- Joins a small joystick to its thumb cap and keeps the housing's opening covered in every position.
- All heights are from the joystick's pivot, along its stick.
- Stick: 3 mm across, with two flats 2.2 mm apart from height 5 to its end at 10.8.
- Motion: 15° to every side against about 1.2 N, and 0.5 mm inward when pressed.
- Housing opening: part of a sphere of 14.75 mm radius about the pivot, between heights 6.8 and 8.4.
- Joystick body beneath: up to height 3.2, and 10.9 mm from the axis there.
- Thumb cap: a disc 14 mm across and 1.8 mm thick with a 2.6 mm centre hole, underside at height 12.5.
- 10,000 a year; wiped with 70% ethanol or dilute bleach at 4 to 40 °C.

Only a sphere about the pivot keeps the same gap to the housing while it rocks. The outside therefore has a radius of 14.4 mm, 0.35 mm less than the opening.

How far down it must reach follows from the tilt. The rim lies at height 4.3, which is 17.4° above the pivot's level. Rocked by 15° it rises to 32.4°, and the opening's upper edge is at 34.7°. So the opening stays covered.

The forces are small, and ABS moulds this shape cheaply. The wall is 1.3 mm, which leaves room over the joystick's body.

Inside, a 5.4 mm boss takes the stick in a socket 5.3 mm deep. It has the stick's flats and 0.04 mm of room all round for glue. On top, a flat 14.3 mm across carries the cap, and a 2.54 mm peg centres it.

CAD program (FreeCAD, mm):

```python
"""Dome. About the joystick's pivot."""

import math
import FreeCAD as App
import Part
from FreeCAD import Vector

STICK_D = 3
STICK_TOP = -1.4
PIVOT_W = -12.2
DOME_R = 14.4
DOME_TOP = 0.3
CAP_T = 1.8
PEG_D = 2.6


def post(x, y, d, tip, root, draft=0.6):
    """A round boss or hole along z, d across at its tip and wider toward its root."""
    base, axis, length = Vector(x, y, tip), Vector(0, 0, root - tip), abs(root - tip)
    if not draft:
        return Part.makeCylinder(d / 2, length, base, axis)
    return Part.makeCone(d / 2, d / 2 + length * math.tan(math.radians(draft)), length, base, axis)


def stick_outline(grow=0):
    r, x = STICK_D / 2 + grow, 2.2 / 2 + grow
    y = math.sqrt(r**2 - x**2)
    return Part.Face(Part.Wire([
        Part.Arc(Vector(x, y, 0), Vector(0, r, 0), Vector(-x, y, 0)).toShape(),
        Part.LineSegment(Vector(-x, y, 0), Vector(-x, -y, 0)).toShape(),
        Part.Arc(Vector(-x, -y, 0), Vector(0, -r, 0), Vector(x, -y, 0)).toShape(),
        Part.LineSegment(Vector(x, -y, 0), Vector(x, y, 0)).toShape(),
    ]))


top, rim = DOME_TOP - PIVOT_W, 4.3


def ball_slice(radius, z):
    """A ball about the pivot, kept from the rim up to z."""
    return Part.makeSphere(radius).common(Part.makeBox(40, 40, z - rim, Vector(-20, -20, rim)))


dome = ball_slice(DOME_R, top).cut(ball_slice(DOME_R - 1.3, top - 1.4))
dome = dome.multiFuse([
    post(0, 0, 5.4, 5.5, top - 0.5),
    post(0, 0, PEG_D - 0.06, top + CAP_T, top - 0.5, 0),
]).removeSplitter()
outline = stick_outline(0.04).translated(Vector(0, 0, STICK_TOP - PIVOT_W))
dome = dome.cut(outline.extrude(Vector(0, 0, -6)))

result = dome
Part.show(result)
```
